Design the link between shoulder and elbow of a small robot. Datum: shoulder axis (y) and mid-plane; x points to the elbow axis, at 250 mm.

- Shoulder: the link turns between cheeks at y = ±56, of which the +y one has a 92 mm pad at y = 55 for the reducer's hub. A reducer flange, 110 mm across, seats at y = 19 with an 88 mm pilot and twelve M4 on a 102 mm circle. Opposite, a 65 x 7 mm bearing seats against y = -45.
- Elbow: its body spans y = ±50 and sweeps a 117 mm radius; the forearm also folds back above and below the link. A reducer hub ends at y = 53, with sixteen M3 on a 54 mm circle. Opposite, a journal with a 53 mm neck and six M4 on a 63 mm circle bears on y = -60.
- A 40 mm square motor sits at x = 96, y = 60, on a plate held by four M4, with its belt outside.
- A 15 mm cable bundle runs along the -y side, in a tie mount on one M3. A gyro board sits beside it on four M2.5, 33 x 23 mm apart.
- Stops: for the shoulder an M6 bolt in the +y face at x = 64, z = -41.5; for the elbow an 8 mm pin through the -y cheek at x = 208, z = 0, which runs in a groove of the elbow's body.
- A cover on four M3 closes each side at y = ±73. Each side also has two M4 for cable clips in its -z edge.
- Peak torque: 127 N m at the shoulder, 44 at the elbow.
- 300 a year.

The elbow has to turn inside this link, so the link is a closed root at the shoulder and a fork at the elbow. Milled from solid it would need a block of about 17 kg. A sand casting in A356, laid on its side with one core for the root and one for the fork's gap, needs machining only at the seats.

The root is 108 mm wide, which leaves 2 mm to each of the shoulder's cheeks; the pad at y = 55 faces only the reducer. The fork's inner faces are 108 mm apart, and its gap starts 125 mm from the elbow axis, 8 mm clear of the sweep. Above and below, the gap is scooped back toward the shoulder for the folded forearm.

Each cheek reaches out to y = ±73 and is hollowed from outside to a web with a 5 mm rim. The web is 6 to 7.5 mm thick along the fork, and 11 to 12.5 mm beside the root's hollow. One hollow takes the belt, the other the cables.

At the shoulder, 127 N m on twelve screws at 51 mm radius is 208 N each.

The part in CadQuery (millimetres):

```python
"""Upper arm."""

import math
import cadquery as cq

X, Y, Z = cq.Vector(1, 0, 0), cq.Vector(0, 1, 0), cq.Vector(0, 0, 1)
UPPER_ARM = 250
DRAFT, POCKET_DRAFT, STOCK, SPOT = 1.1, 2, 2, 1.5  # SPOT: depth of a spot face in a cast floor
RIM = 5
BOSS_D = 9.5
LIGHT_PRESS = 0.02
LEAD = 0.5
PITCH = {2.5: 0.45, 3: 0.5, 4: 0.7, 5: 0.8, 6: 1, 8: 1.25, 12: 1.75}
CLEAR = {2.5: 2.9, 3: 3.4, 4: 4.5, 5: 5.5, 6: 6.6, 8: 9}
SIZE_25 = dict(d=110, length=36, pilot=88, outer=(102, 12, 4))
SIZE_17 = dict(hub=64, seat=44, inner=(54, 16, 3))
PILOT_DEPTH = 2.5
RECESS_GAP = 0.6
MOTOR_150 = dict(side=40)
SHOULDER_PAD = 55
SHOULDER_WEB = 62
ARM_HALF, ARM_PAD, ARM_WEB, ARM_SIDE = 54, 53, 60, 73
ARM_CHEEK = [(104, -13, 38), (185, -447, -400), (UPPER_ARM, 0, 50), (185, 447, -400), (104, 13, 38)]
ARM_BODY = [(0, 0, 59.5), (72, -201.5, -150), *ARM_CHEEK, (72, 201.5, -150)]
ARM_SCREWS = [(134, 43.5), (134, -43.5), (262, 42.5), (262, -42.5)]
ARM_TAPS, ARM_TAP_Y = [(ARM_CHEEK[0], 4), (ARM_CHEEK[2], 15)], 58  # threads for cable clips in each cheek's -z edge: on which of its arcs, and how far round
CROTCH = [(58, -70, 24), (125, -20, 40), (125, 20, 40), (58, 70, 24)]  # x, z, corner radius
J3_MOTOR_X, ARM_WINDOW, ARM_TIE, ARM_GYRO = 96, (98, 40, 76), (150, -17), (170, 22)
J2_STOP, STOP_THREAD = (64, -41.5), 9  # meets the shoulder's cheek one degree past the forward end
FORK_BEARING = (50, 65, 7)
JOURNAL_D = 72
JOURNAL_NECK = 53
JOURNAL_REACH = 10
JOURNAL_BOLTS = (63, 6, 4)
J3_STOP_R = 42
J3_PIN = (8, 18)
GYRO_BOARD = (40, 30)
GYRO_HOLES = (33, 23)
TIE_SCREW = 12


def seat(origin=(0, 0, 0), normal=Z, along=X):
    """A place on a face: its z stands out of the face."""
    return cq.Location(cq.Plane(origin, along, normal))


def on_y(y, spots, way=None):
    return [seat((x, y, z), Y * (way or math.copysign(1, y))) for x, z in spots]


def polar(r, angle):
    return r * math.cos(math.radians(angle)), r * math.sin(math.radians(angle))


def shifted(frame, spots):
    return [frame * cq.Location((x, y, 0)) for x, y in spots]


def circle_of(bolts, frame, start=None):
    """The places of a bolt circle, which straddles the frame's x axis unless it starts elsewhere."""
    d, count = bolts[:2]
    first = 180 / count if start is None else start
    return shifted(frame, [polar(d / 2, first + 360 * k / count) for k in range(count)])


def corners(size, centre=(0, 0)):
    return [(centre[0] + i * size[0] / 2, centre[1] + j * size[1] / 2) for i in (-1, 1) for j in (-1, 1)]


def lifted(places, height):
    return [place * cq.Location((0, 0, height)) for place in places]


def lengthwise(half):
    """A half plan (x, y) and its mirror image."""
    return [(x, -y) for x, y in half] + half[::-1]


def oblong(size, radius, centre=(0, 0)):
    """The corner circles of a rounded rectangle."""
    a, b, c, d = corners((size[0] - 2 * radius, size[1] - 2 * radius), centre)
    return [(x, y, radius) for x, y in (a, c, d, b)]


def tangents(circles):
    """For each circle of a chain: where the line to the next one leaves it and lands."""
    lines = []
    for (x0, y0, r0), (x1, y1, r1) in zip(circles, circles[1:] + circles[:1]):
        angle = math.atan2(y1 - y0, x1 - x0) - math.asin((r1 - r0) / math.hypot(x1 - x0, y1 - y0))
        u, v = math.sin(angle), -math.cos(angle)
        lines.append(((x0 + u * r0, y0 + v * r0), (x1 + u * r1, y1 + v * r1)))
    return lines


def contour(work, circles, inset=0):
    """The outline of a band laid anticlockwise round a chain of circles."""
    lines = tangents([(x, y, r - inset) for x, y, r in circles])
    work = work.moveTo(*lines[0][0])
    for (_, end), (following, _) in zip(lines, lines[1:] + lines[:1]):
        work = work.lineTo(*end).tangentArcPoint(following, relative=False)
    return work.close()


def both_sides(outline, ends):
    """A side outline drawn out between two (y, inset) ends, and its mirror image."""
    solids = []
    for side in (1, -1):
        wires = [contour(cq.Workplane("XZ", origin=(0, side * y, 0)), outline, inset).val() for y, inset in ends]
        solids.append(cq.Solid.makeLoft(wires, True))
    return cq.Workplane().newObject(solids).combine()


def cheeks(outline, y0, y1, full_at):
    """Drafted cheeks whose outline has its named size at y = full_at."""
    return both_sides(outline, [(y, (y - full_at) * math.tan(math.radians(DRAFT))) for y in (y0, y1)])


def at(places, shape):
    """Copies of a shape, one at each place."""
    return cq.Workplane().newObject([shape.moved(place) for place in places])


def pockets(outline, screws, floor, side):
    """The drafted hollows in a pair of cheeks, less the bosses for the cover screws."""
    depth = side + STOCK - floor
    spread = depth * math.tan(math.radians(POCKET_DRAFT))
    bosses = at(on_y(floor, screws) + on_y(-floor, screws), cq.Solid.makeCone(BOSS_D / 2 + spread, BOSS_D / 2, depth))
    return both_sides(outline, [(side + STOCK, RIM), (floor, RIM + spread)]).cut(bosses)


def boss(places, d, height):
    return at(places, cq.Workplane().circle(d / 2).extrude(height).val())


def drill(places, d, depth):
    return at(places, cq.Workplane().circle(d / 2).extrude(-depth).val())


def sink(places, profile):
    """Solids of revolution about z from (diameter, z) corners."""
    points = [(d / 2, z) for d, z in profile]
    return at(places, cq.Workplane("XZ").polyline(points).close().revolve(360, (0, 0, 0), (0, 1, 0)).val())


def bore(places, d, depth):
    """A seat with a lead-in chamfer."""
    return sink(places, [(0, 0), (d + 2 * LEAD, 0), (d, -LEAD), (d, -depth), (0, -depth)])


def tap(places, thread, depth):
    """A blind thread, with its core hole drilled two pitches deeper."""
    core, end = thread - PITCH[thread], depth + 2 * PITCH[thread]
    return sink(places, [(0, 0), (thread, 0), (thread, -depth), (core, -depth), (core, -end), (0, -end - 0.18 * core)])


def face_off(place):
    """The stock that stands above a face."""
    return at([place], cq.Workplane().box(700, 700, 10, centered=(True, True, False)).val())


def spot_face(frame, outline):
    return at([frame], contour(cq.Workplane(), outline).extrude(SPOT + 1).val())


J2_FLOOR = SHOULDER_PAD - SIZE_25["length"]
J2_UNIT = seat((0, J2_FLOOR, 0), Y)
J3_PLATE = seat((J3_MOTOR_X, ARM_WEB, 0), Y, -X)
SMALL_SLOTS = corners((12, 51), (-8, 0))
ARM_TIE_SEAT = seat((ARM_TIE[0], -ARM_WEB, ARM_TIE[1]), -Y)
ARM_GYRO_SEAT = seat((ARM_GYRO[0], -ARM_WEB, ARM_GYRO[1]), -Y, -X)
ARM_TAP_SEATS = [
    cq.Location((x, side * ARM_TAP_Y, z), (0, 1, 0), 180 - angle) * cq.Location((0, 0, r + LEAD))
    for (x, z, r), angle in ARM_TAPS
    for side in (1, -1)
]

TIE_FACE = oblong((32, 16), 5.5, (4, 0))
GYRO_FACE = oblong((GYRO_BOARD[0] + 3, GYRO_BOARD[1] + 3), 5.5)
J3_PLATE_FACE = [(x, y, 5.5) for x, y in lengthwise([(-17, 27), (1, 27), (17.5, 17)])]


def crotch(grown=0):
    """The gap of the upper arm's fork: a U in plan, scooped out at both faces for the folded forearm."""
    sections = []
    for x, z, r in CROTCH:
        centre = (x - grown * (1 if abs(z) < 30 else 2) + 200, 0)
        outline = oblong((400, 2 * (ARM_HALF + grown)), r + grown, centre)
        sections.append(contour(cq.Workplane("XY", origin=(0, 0, z)), outline).val())
    return cq.Workplane(obj=cq.Solid.makeLoft(sections, True))


def upper_arm_skin():
    d, pilot = SIZE_25["d"], SIZE_25["pilot"]
    return (
        cheeks(ARM_BODY, 0, ARM_HALF, ARM_SIDE)
        .union(cheeks(ARM_CHEEK, ARM_HALF, ARM_SIDE + STOCK, ARM_SIDE))
        .cut(pockets(ARM_CHEEK, ARM_SCREWS, ARM_WEB + SPOT, ARM_SIDE))
        .cut(sink([J2_UNIT], [(0, 40), (d - 2, 40), (d - 5, STOCK), (pilot - 4, STOCK), (pilot - 8, -1), (0, -1)]))
    )


def upper_arm_casting():
    bearing_floor = SHOULDER_WEB - JOURNAL_REACH - FORK_BEARING[2]
    room = (
        contour(cq.Workplane("XZ", origin=(0, ARM_HALF - RIM, 0)), ARM_BODY, RIM - 0.5)
        .extrude(2 * (ARM_HALF - RIM))
        .cut(crotch(RIM - 0.5))
        .cut(drill(on_y(ARM_HALF, [(0, 0)]), SIZE_25["d"] + 11, ARM_HALF - J2_FLOOR + 8))
        .cut(drill(on_y(-ARM_HALF, [(0, 0)]), FORK_BEARING[1] + 12, ARM_HALF - bearing_floor + 3))
        .cut(drill(on_y(ARM_HALF, [J2_STOP]), 14, STOP_THREAD))
    )
    motor_room = oblong((MOTOR_150["side"] + 4, MOTOR_150["side"] + 2), 4)
    motor = contour(cq.Workplane("XY", origin=(0, 0, -12)), motor_room).extrude(17)
    window_y = ARM_HALF - RIM - 1
    window = contour(
        cq.Workplane("XZ", origin=(0, -window_y, 0)), oblong(ARM_WINDOW[1:], 18, (ARM_WINDOW[0], 0))
    ).extrude(ARM_WEB + 5 - window_y)
    fork = [(UPPER_ARM, 0)]
    return (
        upper_arm_skin()
        .cut(crotch())
        # the fork as cast: a pad for the reducer's hub, and a cored hole in each cheek
        .union(boss(on_y(ARM_PAD - SPOT, fork), SIZE_17["hub"] + 2, 2 * STOCK))
        .cut(drill(on_y(ARM_WEB + STOCK, fork), SIZE_17["seat"] - 2 * STOCK, ARM_WEB))
        .cut(drill(on_y(-ARM_WEB - STOCK, fork), JOURNAL_NECK - 2 * STOCK, ARM_WEB))
        .union(boss(on_y(-ARM_HALF, [(UPPER_ARM - J3_STOP_R, 0)], 1), 2 * J3_PIN[0], 2))  # backs the J3 stop pin
        .cut(drill(on_y(-ARM_HALF, [(0, 0)]), FORK_BEARING[1] - 5, 15))
        .cut(at([J3_PLATE], motor.val()))
        .cut(window)
        .cut(room)
    )


def fork_seats(part, centre, unit, pad, web):
    """A fork's two bores, in line: the reducer's hub is bolted to one cheek, the hollow journal to the other."""
    drive, idle = on_y(web, [centre]), on_y(-web, [centre])
    return (
        part.cut(drill(on_y(pad, [centre]), unit["hub"] + 6, STOCK + 1))
        .cut(drill(lifted(drive, SPOT + 1), unit["hub"] + 2, SPOT + 1))
        .cut(bore(drive, unit["seat"], web - pad))
        .cut(drill(circle_of(unit["inner"], drive[0], 0), CLEAR[unit["inner"][2]], web - pad))
        .cut(drill(lifted(idle, SPOT + 1), JOURNAL_D + 2, SPOT + 1))
        .cut(bore(idle, JOURNAL_NECK, web - pad))
        .cut(drill(circle_of(JOURNAL_BOLTS, idle[0]), JOURNAL_BOLTS[2], web - pad))
    )


arm = upper_arm_casting()
for side in (1, -1):
    arm = arm.cut(face_off(seat((0, side * ARM_SIDE, 0), Y * side)))
    arm = arm.cut(tap(on_y(side * ARM_SIDE, ARM_SCREWS), 3, 7))

# The recess, pilot bore and bolt circle that take the J2 reducer's flange
arm = (
    arm.cut(drill(lifted([J2_UNIT], SIZE_25["length"]), SIZE_25["d"] + RECESS_GAP, SIZE_25["length"]))
    .cut(bore([J2_UNIT], SIZE_25["pilot"], PILOT_DEPTH))
    .cut(drill(circle_of(SIZE_25["outer"], J2_UNIT), SIZE_25["outer"][2], 8))
)
arm = (
    arm.cut(bore(on_y(-ARM_HALF, [(0, 0)]), FORK_BEARING[1] - LIGHT_PRESS, ARM_HALF - SHOULDER_WEB + JOURNAL_REACH + FORK_BEARING[2]))
    .cut(drill(on_y(ARM_HALF, [J2_STOP]), 6, STOP_THREAD))
    .cut(tap(ARM_TAP_SEATS, 4, 6.5))
)
arm = fork_seats(arm, (UPPER_ARM, 0), SIZE_17, ARM_PAD, ARM_WEB)
arm = (
    arm.cut(drill(on_y(-ARM_WEB - SPOT, [(UPPER_ARM - J3_STOP_R, 0)]), J3_PIN[0], 10))
    .cut(spot_face(J3_PLATE, J3_PLATE_FACE))
    .cut(drill(shifted(J3_PLATE, SMALL_SLOTS), 4, 11))
    .cut(spot_face(ARM_TIE_SEAT, TIE_FACE))
    .cut(tap(shifted(ARM_TIE_SEAT, [(TIE_SCREW, 0)]), 3, 4))
    .cut(spot_face(ARM_GYRO_SEAT, GYRO_FACE))
    .cut(drill(shifted(ARM_GYRO_SEAT, corners(GYRO_HOLES)), 2.5, 10))
)

result = arm
```
